A small latch in a hand wire stripper has to be pushed back toward its catch each time, with 20 to 35 N·mm. The spring for it goes round the latch's 3 mm pin, which is the datum.

The latch is 1.5 mm thick and lies on a pad. Above it, 4.7 mm of pin are free up to the next face. The spring should push on the latch's edge near x 4.6, y −6.7, toward −x, and may rest on a fixed wall, whose face lies at y −2.1 and runs from x −3.9 toward −x. The latch swings about 15° in all. It should also not be able to climb off its pad by more than half a millimetre. Greased, indoors, 50,000 a year.

A torsion coil round the pin needs no seat of its own. Spring steel wire of 0.7 mm on a 4.2 mm mean diameter leaves 3.5 mm inside, enough for the 3 mm pin.

With 4.9 turns the rate is about 0.6 N·mm per degree, so 50° of preload gives 30 N·mm. The latch's 15° of swing changes that by about 9 N·mm in all. The program draws the spring as fitted. It is made with the hook's leg 50° further clockwise, seen from above, and is wound up by that much when it is put in.

The coils are wound almost touching, at 0.72 mm pitch. The stack is 4.2 mm high in the 4.7 mm gap, so the spring itself keeps the latch down on its pad.

One leg ends in a hook, bent down with a 1 mm radius, that catches the latch's edge over nearly its full thickness. The other leg is straight and rests on the wall.

The part in CadQuery (millimetres):

```python
"""Latch spring, as fitted. The origin lies on the pin's axis, 3.4 mm above the pad."""

import math
import cadquery as cq

PAD_TOP = -3.4
LATCH_T = 1.5
LATCH_Z = PAD_TOP
TRIP_WIRE = 0.7
TRIP_R = 2.1
TRIP_TURNS = 4
TRIP_PITCH = 0.72
TRIP_BEND = 1
TRIP_Z = LATCH_Z + LATCH_T + 0.75
TRIP_ENDS, TRIP_HOOK = [(4.95, -6.7), (-6, -1.58)], LATCH_Z + 0.1  # a hook over the latch's edge, a leg on the fixed wall


def winding(first, last, radius, turns):
    """Two legs from these points meet a clockwise coil about the origin: the angle of entry, the angle wound, and the legs' lengths."""
    enter, leave = (math.degrees(math.atan2(y, x) + way * math.acos(radius / math.hypot(x, y))) for (x, y), way in ((first, -1), (last, 1)))
    return enter, (enter - leave) % 360 + 360 * turns, [math.sqrt(x**2 + y**2 - radius**2) for x, y in (first, last)]


ends = TRIP_ENDS
wire = TRIP_WIRE
radius = TRIP_R
turns = TRIP_TURNS
rise = TRIP_PITCH
z = TRIP_Z
hook = (TRIP_HOOK, TRIP_BEND)

enter, wrap, _ = winding(*ends, radius, turns)
helix = cq.Wire.makeHelix(rise, rise * wrap / 360, radius, cq.Vector(0, 0, z), cq.Vector(0, 0, 1), lefthand=True)
coil = helix.rotate(cq.Vector(0, 0, 0), cq.Vector(0, 0, 1), enter).Edges()[0]

tip = cq.Vector(*ends[0], hook[0])
corner = cq.Vector(*ends[0], z)
up = cq.Vector(0, 0, 1)
along = (coil.startPoint() - corner).normalized()
bend_start = corner - up * hook[1]
bend_end = corner + along * hook[1]

path = cq.Wire.assembleEdges(
    [
        cq.Edge.makeLine(tip, bend_start),
        cq.Edge.makeTangentArc(bend_start, up, bend_end),
        cq.Edge.makeLine(bend_end, coil.startPoint()),
        coil,
        cq.Edge.makeLine(coil.endPoint(), cq.Vector(*ends[1], coil.endPoint().z)),
    ]
)

result = cq.Workplane("XY", origin=tip.toTuple()).circle(wire / 2).sweep(path, transition="transformed")
```
